- Closes the open end of a hand knob on a pool robot's handle, and keeps a loose M5 bolt in its hexagonal pocket deep inside.
- Measured inward from the knob's end face: the bore is 17 mm across at the face and 16.5 at a depth of 25; from there a hole of about 10.5 mm leads on to the pocket.
- The top of the bolt's head lies at a depth of 39 mm.
- The end face is a ring, 21 mm across outside.
- The knob is acetal.
- When a user starts the thread, the bolt pushes back with about 20 N.
- Wet hands, sun, chlorinated water; it must never come off.
- Yearly need: 40,000.

Since the cap must never come off, I weld it in by ultrasound, which calls for the knob's own material, acetal. One moulding then does both jobs.

A disc 1.6 mm thick and 21 mm across covers the end face, with its edge bevelled for the hand. Under it is a skirt 4 mm deep, which below its top 1.5 mm fits the 17 mm bore with about 0.025 mm to spare on the radius. Its lower edge is tapered so that it finds its way in.

Acetal needs a narrow band of forced contact to melt at. With a skirt loose all the way up and two flat faces there would be none, and the cap couldn't be relied on to stay in. So the skirt's top 1.5 mm is 17.5 mm across, 0.25 mm over the bore on the radius, and melts its way in while the rest guides it. The knob stands in a close-fitting nest meanwhile, so that its wall can't spread. The band pushes aside about 20 mm³ of acetal; a groove 0.8 mm wide and 0.5 mm deep in the disc's underside, close round the skirt, has room for 22 mm³, so that the disc still seats. The weld covers about π × 17 × 1.5 = 80 mm², on which the bolt's 20 N is only 0.25 MPa.

A stem reaches down the middle to 38.6 mm, 0.4 mm above the bolt's head. The head can't climb out of its hexagon, yet the stem never props the cap off its seat. It tapers from 3.4 to 2.6 mm so that it leaves the mould. At the tip, 20 N on 5.2 mm² is about 4 MPa, which acetal takes easily; whether so slim a stem stays straight under it is to be tested.

CAD program (CadQuery, mm):

```python
"""Knob cap. Welded into the knob by ultrasound. Its stem keeps the bolt's head in its pocket"""

import math
import cadquery as cq

LOW_DRAFT = 0.6  # cores, ribs and posts
BLOCK_FACE = 171
KNOB_TO = 214
KNOB_D = 23
JOURNAL_END = BLOCK_FACE - 2.5
BOLT_SEAT = JOURNAL_END + 3
WELD, WELD_DEPTH = 0.25, 1.5  # the skirt's top is so much over the knob's bore, on the radius, and melts its way in
MELT_WIDTH, MELT_DEPTH = 0.8, 0.5  # the groove that takes up the melt


def slope(length, draft=LOW_DRAFT):
    return length * math.tan(math.radians(draft))


def peg(at, way, d, length, draft=LOW_DRAFT):
    """A boss or hole that starts at d across and narrows along way."""
    return cq.Workplane(obj=cq.Solid.makeCone(d / 2, d / 2 - slope(length, draft), length, cq.Vector(*at), cq.Vector(*way)))


bore = KNOB_D / 2 - 3
band = bore + WELD
cap = (
    cq.Workplane("XZ")
    .polyline([
        (0, 0), (bore - 1.6, 0), (bore - 1.5, -4), (bore - 0.5, -4), (bore - 0.06, -3.4), (bore - 0.04, -WELD_DEPTH),
        (band - 0.02, -WELD_DEPTH), (band + 0.01, MELT_DEPTH), (band + MELT_WIDTH - 0.02, MELT_DEPTH), (band + MELT_WIDTH, 0), (KNOB_D / 2 - 1, 0),
        (KNOB_D / 2 - 1, 0.7), (KNOB_D / 2 - 2, 1.6), (0, 1.6),
    ])
    .close()
    .revolve(360, (0, 0, 0), (0, 1, 0))
    .union(peg((0, 0, 0.5), (0, 0, -1), 3.4, KNOB_TO - BOLT_SEAT - 3.4))
)

result = cap
```
